A tracked robot 36 mm wide needs a feeler on each front corner that closes an electrical contact when something ahead is touched. Design the wire; one shape, turned over, serves both sides.

Measure from the front face of the 0.8 mm front board and from the midline. All points lie at one height.

- The wire is soldered into a 0.5 mm hole, 6.5 mm from the midline. It must not twist in it.
- It passes through a contact ring 7.4 mm ahead of the board. The ring's inside is 1.0 mm across, centred 8.65 mm from the midline. At rest the wire must not touch it.
- A 6 mm bead with a 0.4 mm hole, drilled to its centre, goes on the tip. The two beads should span at least 70 mm, ahead of the jaws, which reach 13 mm.
- A touch should register within 5 mm of bead travel, at a few hundredths of a newton.

We make 24 a year.

A bead far out to the side turns a push from ahead into a bending moment, and that swings the wire outward at the ring. So I place the wire off the ring's centre, 8.9 mm from the midline. With 0.3 mm wire this leaves 0.1 mm on the outer side and 0.6 mm on the inner.

The bead sits 39.7 mm out and 21.5 mm ahead, for a span of 85 mm. A 71° bend of 4 mm radius leads to it.

Spring steel of this size has a bending stiffness of 80 N·mm². Closing the gap takes 0.1 × 2 × 80 / (30.8 × 6.5²) = 0.012 N at the bead, which moves about 2.9 mm.

A plain straight root could turn in its hole. The wire is therefore cranked by 2.4 mm just ahead of the board and soldered along that leg as well. For this the wire is tinned from its root to the start of the 71° bend, 8.1 mm ahead of the board, because it must also conduct where it meets the ring. Only the rest is blackened.

The model, in CadQuery:

```python
"""Whisker. The origin is in the hole's axis at the board's rear face, 0.8 behind the front face and 6.5 from the midline; x points ahead and y outward."""

import cadquery as cq

PCB = 0.8
WIRE_D = 0.3
CRANK, CRANK_R, CRANK_AT = 2.4, 0.6, 0.3  # the root is cranked and soldered along the board, so that it can't turn
WHISKER = [("FEED", PCB + CRANK_AT - CRANK_R), ("BEND", 90, CRANK_R), ("FEED", CRANK - 2 * CRANK_R), ("TURN", 180), ("BEND", 90, CRANK_R), ("FEED", 7.2),
           ("TURN", 180), ("BEND", 71, 4), ("FEED", 29.7)]


def wire_path(steps):
    """A bent wire's centre line. It starts along +x and bends toward +y until a TURN rolls it."""
    at, edges = cq.Location((0, 0, 0)), []
    for word, size, *radius in steps:
        if word == "TURN":
            at = at * cq.Location((0, 0, 0), (1, 0, 0), size)
            continue
        if word == "FEED":
            places = [at, at * cq.Location((size, 0, 0))]
        else:
            centre = at * cq.Location((0, radius[0], 0))
            places = [centre * cq.Location((0, 0, 0), (0, 0, 1), size * part) * cq.Location((0, -radius[0], 0)) for part in (0, 0.5, 1)]
        points = [cq.Vector(*place.toTuple()[0]) for place in places]
        edges.append(cq.Edge.makeLine(*points) if word == "FEED" else cq.Edge.makeThreePointArc(*points))
        at = places[-1]
    return cq.Wire.assembleEdges(edges)


steps = WHISKER
diameter = WIRE_D

path = wire_path(steps)
result = cq.Workplane("YZ").circle(diameter / 2).sweep(path)
```
